Steel bars up to 300 mm wide are pushed by hand over a roller bed, and this is the rolling surface. Measure from the middle of the roller.

It turns on two sealed 6204 bearings, 47 mm outside and 14 mm wide, on a fixed axle. Their inner faces are at ±164.5 mm. Retaining rings on the axle reach out to ±180.1 mm and should be sheltered by the roller. Fixed rails stand at ±188.5 mm, with tops 21 mm above the axle's centre. Stock must pass at least 3 mm above them.

The bearings must not move inward. A round bar may put 5.9 kN on the middle. Expect coolant, chips and 0.5 m/s. Make 8,000 a year.

A radius of 25 mm lifts the stock 4 mm above the rails, and 50 x 3 mm drawn tube in S235 provides it. With 5.9 kN in the middle of a 343 mm bearing span, the tube sees about 103 MPa.

The bearing is larger than the tube's 44 mm bore, so it needs no separate housing. Each end is bored to 46.97 mm, 18 mm deep. This is a press fit, since the outer ring turns with the roller, and the step at the bottom stops the bearing. The price is a wall of only 1.5 mm round it.

At 365 mm long, the roller covers the retaining rings by 2.4 mm and clears each rail by 6 mm. The tube is sawn, and each end is then faced and bored by the same lathe program. The rims have 0.5 mm chamfers. Zinc plating protects it from coolant, with the seats masked to keep their fit.

The model, in CadQuery:

```python
"""Roller shell."""

import cadquery as cq

EDGE = 0.5  # chamfer of turned edges
ROLLER_D, ROLLER_L = 50, 365
ROLLER_WALL = 3
BEARING_D = 47
SEAT_D, SEAT_DEPTH = BEARING_D - 0.03, 18  # P7 for a turning outer ring in a thin housing

shell = (
    cq.Workplane("XY")
    .circle(ROLLER_D / 2)
    .circle(ROLLER_D / 2 - ROLLER_WALL)
    .extrude(ROLLER_L / 2, both=True)
    # housing seats for bearing 6204
    .faces(">Z").workplane().hole(SEAT_D, SEAT_DEPTH)
    .faces("<Z").workplane().hole(SEAT_D, SEAT_DEPTH)
    .faces("<Z or >Z").edges().chamfer(EDGE)
)

result = shell
```
